This piece leads water from a pipe tee up to a fire monitor and holds the monitor down.

Heights are from the tee's upper end, a stainless pipe end of 88.9 x 3 mm. A stainless support plate, 8 mm thick, has its top at 46 mm, with a hole of 110.5 round the same axis. At the rear the plate ends 106 mm from that axis. The monitor's foot is a DN100 PN16 flange: 220 across, eight M16 bolts on a 180 circle, straddling the centreline. Its underside lies at 68 mm, on a gasket squeezed to 1.7. The bolts reach 17.3 mm below the gasket.

Water is at 12 bar, tested at 18. The jet's recoil of 3.5 kN acts 337 mm above the gasket, in any direction. The recoil should go into the plate and spare the pipe. 200 a year.

The recoil makes 3,500 x 0.337 = 1,180 N m at the gasket. The flange therefore rests on the support plate and is welded to it, so that the moment leaves there and the 3 mm pipe carries mainly water. At the rear the ring overhangs the plate by 4 mm, and the weld round its rim stops for some 60 mm. With a 3 mm throat, the rest sees only about 13 N/mm2 from the moment.

It is turned in one piece from 304 hollow bar, which welds to both neighbours. The bore of 82.9 runs straight through at the pipe's size. The foot starts at 88.9 with a weld chamfer, then widens in a cone to a 110 mm neck that fills the plate's hole.

The ring is 220 across and 20.3 thick, up to 66.3 mm. Its eight holes are tapped M16, because the plate below leaves no room for nuts; the bolts' 17.3 mm all find thread. The moment puts about 3.3 kN on the worst bolt, and the water adds less than 1.

The model, in build123d:

```python
"""Riser flange."""

import math
from build123d import *

PIPE_D = 88.9
PIPE_T = 3
PIPE_Z = 505
TEE = 86
PEDESTAL_T = 8
PEDESTAL_Z = 629
FLANGE_D, FLANGE_CIRCLE, FLANGE_Z = 220, 180, 659  # DN100 PN16
LOW = (Align.CENTER, Align.CENTER, Align.MIN)
CUT = Mode.SUBTRACT


def sin(degrees):
    return math.sin(math.radians(degrees))


def cos(degrees):
    return math.cos(math.radians(degrees))


def ring_of(d, count, start=0):
    """Points on a pitch circle."""
    return [(d / 2 * cos(start + 360 * k / count), d / 2 * sin(start + 360 * k / count)) for k in range(count)]


def turned(*points):
    """The half section of a round piece: corners (diameter, z) or (diameter, z, chamfer); a bare number is the radius of an arc to the next corner."""
    corners = [p for p in points if isinstance(p, tuple)]
    arcs = {sum(isinstance(q, tuple) for q in points[:k]): p for k, p in enumerate(points) if not isinstance(p, tuple)}
    spots, cut = [Vector(p[0] / 2, p[1]) for p in corners], []
    for k, p in enumerate(spots):
        near = (spots[k - 1], spots[(k + 1) % len(spots)])
        cut.append([p + (q - p).normalized() * corners[k][2] for q in near] if len(corners[k]) > 2 else [p])
    edges = []
    for k, corner in enumerate(cut):
        a, b = cut[k - 1][-1], corner[0]
        if k in arcs:
            r, chord = arcs[k], b - a
            rise = math.copysign(abs(r) - math.sqrt(r * r - chord.length**2 / 4), r)
            edges.append(Edge.make_three_point_arc(a, (a + b) / 2 + Vector(chord.Y, -chord.X).normalized() * rise, b))
        else:
            edges.append(Edge.make_line(a, b))
        if len(corner) == 2:
            edges.append(Edge.make_line(*corner))
    return Plane.XZ * Face(Wire(edges))


def rounds(plane, points, d, height, mode=Mode.ADD):
    """Round bosses that stand on a plane; a negative height goes into it."""
    with Locations(*[plane.location * Pos(*p, min(height, 0)) for p in points]):
        Cylinder(d / 2, abs(height), align=LOW, mode=mode)


def holes(plane, points, d, depth):
    """Holes that go into a face. Those of a thread's size are tapped."""
    rounds(plane, points, d, -depth, CUT)


def top(z):
    return Plane.XY.offset(z)


PEDESTAL_TOP = PEDESTAL_Z + PEDESTAL_T

ring, end = PEDESTAL_TOP - PIPE_Z - TEE, FLANGE_Z - 1.7 - PIPE_Z - TEE
with BuildPart() as p:
    revolve(turned((PIPE_D - 2 * PIPE_T, 0), (PIPE_D, 0, 1), (PIPE_D, 8), (110, ring - 8), (110, ring), (FLANGE_D, ring, 1), (FLANGE_D, end, 1), (PIPE_D - 2 * PIPE_T, end, 1)))
    holes(top(end), ring_of(FLANGE_CIRCLE, 8, 22.5), 16, end - ring)

result = p.part
```
